Grippers are bolted to this piece at the end of a robot arm, and changed with every hire. Its outer face must be ISO 9409-1-100-6-M8 and lie 17 mm ahead of the output face of a reducer. That output is a 90 mm boss standing 6 mm out of its case, with twelve M6 threads on a 78 mm circle and, midway between two of them, a hole at radius 39 for a 6 mm dowel that is pressed into this piece. The reducer's grease has to be let out on the axis, and a gauge with 6 mm pins finds the zero position at the rim, 8.5 mm behind the outer face and 90° clockwise from that dowel, seen from the gripper. The load is 100 kg, 280 mm ahead of the face and 200 mm off the axis, with up to 612 N m of torque. The shop air carries oil mist. We need 300 a year.

Threads that are used at every hire wear out in aluminium, so the flange is 42CrMo4, turned, drilled on the mill and blackened.

The standard fixes the 125 mm outside, the 63 mm recess and six M8 on the 100 mm circle. The reducer's screws must fit between them. Their 11 mm counterbores on the 78 mm circle leave 2 mm of metal to the recess and stay inside the tool threads. At 7.5 mm deep they sink the M6 heads 1.5 mm below the face. Twelve M6 screws at about 16 kN each grip 12 × 16 × 0.15 × 0.039 = 1.1 kN m, against 612 N m.

At the back, a rim 4 mm high centres the flange on the 90 mm boss and stays 2 mm off the case. The grease outlet is an M10 × 1 thread in the middle, in a spot face below the recess, so its plug stays clear of the gripper's spigot. The gauge hole is reamed 5 mm into the 125 mm outside, midway through its 17 mm.

The part in CadQuery (millimetres):

```python
"""Tool flange. z = 0 is the reducer's output face, and z runs into the reducer; the outer face lies at z = -17."""

import math
import cadquery as cq

LEAD_IN = 1  # chamfer of seats and spigots
PITCH = {3: 0.5, 4: 0.7, 5: 0.8, 6: 1, 8: 1.25, 10: 1.5, 12: 1.75, 14: 2, 16: 2, 20: 2.5}  # ISO 261, coarse
CLEAR = {3: 3.4, 4: 4.5, 5: 5.5, 6: 6.6, 8: 9, 10: 11, 12: 13.5, 14: 15.5}  # ISO 273, medium
PLUG = (10, 1, 8, 5)
ZERO_HOLE = 6  # a gauge with two pins enters the pair across a joint only at its zero
TWELVE = tuple(range(15, 360, 30))


class J6_REDUCER:
    """A two-stage cycloidal reducer with its own main bearings. z runs from the output face toward the input end."""
    body = 112
    nose = 6  # the carrier stands this far out of the case
    output = 90
    out_circle = 78
    out_angles = TWELVE
    out_screw = 6
    dowel = 6


TOOL_FLANGE, TOOL_THICK, TOOL_CIRCLE, TOOL_RECESS, TOOL_RECESS_DEEP = 125, 17, 100, 63, 7  # ISO 9409-1-100-6-M8; the recess is H7
TOOL_RING, TOOL_BORE = 90, 31.5  # the relief in its face, and the spot round the grease outlet
TOOL_SCREW = 8
BORE_EDGE = 0.4  # chamfer of the bores


def polar(radius, angle):
    return radius * math.cos(math.radians(angle)), radius * math.sin(math.radians(angle))


def ring(circle, angles):
    """Spots on a bolt circle at the angles given."""
    return [polar(circle / 2, a) for a in angles]


def core(d):
    """The drill for a coarse thread."""
    return math.ceil(round((d - PITCH[d]) * 10, 3)) / 10


spot_z = TOOL_RECESS_DEEP + 1 - TOOL_THICK
recess_z = TOOL_RECESS_DEEP - TOOL_THICK
relief_z = 1 - TOOL_THICK
spigot_z = J6_REDUCER.nose - 2
spigot_r = (J6_REDUCER.body - 8) / 2

TOOL_FACE = cq.Workplane(cq.Plane(origin=(0, 0, -TOOL_THICK), xDir=(1, 0, 0), normal=(0, 0, -1)))
TOOL_SPOT = cq.Workplane(cq.Plane(origin=(0, 0, spot_z), xDir=(1, 0, 0), normal=(0, 0, -1)))

# Corners as (radius, z), each from the lowest z to the highest
outside = [
    (TOOL_FLANGE / 2 - LEAD_IN, -TOOL_THICK),
    (TOOL_FLANGE / 2, LEAD_IN - TOOL_THICK),
    (TOOL_FLANGE / 2, -LEAD_IN),
    (TOOL_FLANGE / 2 - LEAD_IN, 0),
    (spigot_r, 0),
    (spigot_r, spigot_z - LEAD_IN),
    (spigot_r - LEAD_IN, spigot_z),
]
bore = [
    (TOOL_RING / 2 + BORE_EDGE, -TOOL_THICK),
    (TOOL_RING / 2, BORE_EDGE - TOOL_THICK),
    (TOOL_RING / 2, relief_z),
    (TOOL_RECESS / 2 + BORE_EDGE, relief_z),
    (TOOL_RECESS / 2, relief_z + BORE_EDGE),
    (TOOL_RECESS / 2, recess_z),
    (TOOL_BORE / 2 + BORE_EDGE, recess_z),
    (TOOL_BORE / 2, recess_z + BORE_EDGE),
    (TOOL_BORE / 2, spot_z),
    (0, spot_z),
    (0, 0),
    (J6_REDUCER.output / 2, 0),
    (J6_REDUCER.output / 2, spigot_z - BORE_EDGE),
    (J6_REDUCER.output / 2 + BORE_EDGE, spigot_z),
]

flange = cq.Workplane("XZ").polyline(outside + bore[::-1]).close().revolve(360, (0, 0, 0), (0, 1, 0))

# Carrier screws and their counterbores
flange = (
    flange.copyWorkplane(TOOL_FACE)
    .pushPoints(ring(J6_REDUCER.out_circle, J6_REDUCER.out_angles))
    .cboreHole(CLEAR[J6_REDUCER.out_screw], 11, 7.5, depth=TOOL_THICK + 1)
)

# Carrier dowel
flange = (
    flange.copyWorkplane(cq.Workplane("XY"))
    .pushPoints([(J6_REDUCER.out_circle / 2, 0)])
    .hole(J6_REDUCER.dowel, J6_REDUCER.dowel + 1)
)

# Tool screws: tapped 12 deep, drilled three pitches further
flange = (
    flange.copyWorkplane(TOOL_FACE)
    .pushPoints(ring(TOOL_CIRCLE, range(0, 360, 60)))
    .cboreHole(core(TOOL_SCREW), TOOL_SCREW, 12, depth=12 + 3 * PITCH[TOOL_SCREW])
)

# Tool dowel
flange = flange.copyWorkplane(TOOL_FACE).pushPoints([(0, -TOOL_CIRCLE / 2)]).hole(8, 9)

# Outlet
flange = flange.copyWorkplane(TOOL_SPOT).pushPoints([(0, 0)]).hole(PLUG[0], 1 - spot_z)

# Zero hole
flange = (
    flange.copyWorkplane(cq.Workplane("ZX", origin=(0, TOOL_FLANGE / 2, -TOOL_THICK / 2)))
    .pushPoints([(0, 0)])
    .hole(ZERO_HOLE, 5)
)

result = flange
```
